Plain-back 100 mm chucks have to go on a rotary axis through this part. Datum: the front face of the spindle's flange, with z toward the chuck.

The spindle's flange is 48 across, with a nose 19.98 across and 6 long, four M6 threads on a 37 circle, 12 deep, and a 5 mm dowel, midway between two of them, standing out 8. The chuck has a recess 72 across and 3.5 deep, and three M8 threads, 13 deep, on an 84 circle. Its screws go in from behind, and the housing's face is at z -13. The M6 joint is closed before the chuck goes on, so nothing of it may stand in the chuck's way.

A 250 N side cut acts at z 84. Run-out counts more than weight. Plan on 1,000 a year.

The part is a C45 disc turned from bar. The bore, the spigot and the face beside it are cut in one chucking, because any error between them shows as run-out at the jaws.

The spigot is 71.98 across and 3 high, so it centres the chuck without touching the bottom of the 3.5 recess. The 20 mm bore fits the nose, and a 5.02 hole slips over the dowel.

The disc is 100 across, level with the chuck, and 9 thick, 12 through the spigot. The M6 heads sink 6.5 into the spigot and keep 5.5 mm of steel beneath. The side cut tips the joint with 250 x 84 = 21 N m, roughly 570 N across the 37 circle, which is light for M6.

The M8 holes are plain 9 mm. Their 8 mm heads stand proud behind the plate and leave 5 mm to the housing.

The part in CadQuery (millimetres):

```python
"""Back plate. Here z 0 is the face that the chuck seats on, 9 mm in front of the brief's datum."""

import cadquery as cq

SNUG = 0.02  # spigots
EDGE = 0.5
CLEAR = {3: 3.4, 4: 4.5, 6: 6.6, 8: 9}
COUNTERBORE = {6: (11, 6.5)}
NOSE_D = 20
FLANGE_CIRCLE = 37
FLANGE_SCREWS = 4
DOWEL_D = 5
DOWEL_ANGLE = 45
PLATE_T = 9
SPIGOT_H = 3
CHUCK_D = 100
RECESS_D = 72
MOUNT_CIRCLE = 84
MOUNT_ANGLE = 15

plate = (
    cq.Workplane("XY", origin=(0, 0, -PLATE_T))
    .circle(CHUCK_D / 2)
    .extrude(PLATE_T)
    .faces(">Z")
    .edges()
    .chamfer(EDGE)
    .faces(">Z")
    .workplane()
    .circle((RECESS_D - SNUG) / 2)
    .extrude(SPIGOT_H)
    .faces(">Z")
    .workplane()
    .hole(NOSE_D)
    .faces("<Z or >Z")
    .edges()
    .chamfer(EDGE)
)

plate = (
    plate.faces(">Z")
    .workplane()
    .polarArray(MOUNT_CIRCLE / 2, MOUNT_ANGLE, 360, 3)
    .hole(CLEAR[8])
    .faces(">Z")
    .workplane()
    .polarArray(FLANGE_CIRCLE / 2, 0, 360, FLANGE_SCREWS)
    .cboreHole(CLEAR[6], *COUNTERBORE[6])
    .faces(">Z")
    .workplane()
    .polarArray(FLANGE_CIRCLE / 2, DOWEL_ANGLE, 360, 1)
    .hole(DOWEL_D + SNUG)
)

result = plate
```
